Crane loads on a transfer cart must not lie flat on its steel deck, or the slings would be trapped. Loose supports hold them up, and this is one of those.

- It shares its row with another support, 95 mm high, and both must bear.
- Slings need at least 80 mm under the load.
- It carries up to 68 kN, straight down, as the load may lie off centre.
- Under the deck, girders cross its direction every 800 mm. It should rest over two of them.
- One person lifts and moves it by hand. It must not mark the load or slide easily on painted steel.
- Indoors, dry. 20 a year; it will be replaced when crushed.

Timber grips painted steel, doesn't mark the load and can be moved by hand, so this is a plain length of pine, sawn from planed stock. At 1,350 × 90 × 95 mm it weighs about 6 kg.

The height is that of its neighbour, 95 mm, which also clears the slings. A width of 90 mm is almost the same as the height, so it stands steadily.

With girders 800 mm apart, a length of 1,350 mm leaves 275 mm beyond each when it is centred over two. Spread evenly, the load presses with 68,000 / (1,350 × 90) = 0.6 MPa. If the deck gives way a little and only 250 mm over each girder bears, it is 1.5 MPa. Pine takes about 2 MPa across the grain before it crushes.

It has no holes or fixings, since it has to lie wherever the load needs it.

CAD program (build123d, mm):

```python
"""Long bearer."""

from build123d import *

BEARERS = {
    "Short bearer": (1000, 80, 95, -755, 880),
    "Long bearer": (1350, 90, 95, 745, 880),
    "Notched bearer": (980, 80, 120, -725, -1070),
    "Heavy bearer": (1100, 90, 120, 885, -1180),
}
BEARER_RELIEF = (520, 25, 15)  # length, depth, corner
UP = (Align.CENTER, Align.CENTER, Align.MIN)
name = "Long bearer"

length, width, height, _, _ = BEARERS[name]
with BuildPart() as timber:
    Box(length, width, height, align=UP)
    if name == "Notched bearer":
        with BuildSketch(Plane.XZ):
            RectangleRounded(BEARER_RELIEF[0], 2 * BEARER_RELIEF[1], BEARER_RELIEF[2])  # room for a sling
        extrude(amount=width, both=True, mode=Mode.SUBTRACT)

result = timber.part
```
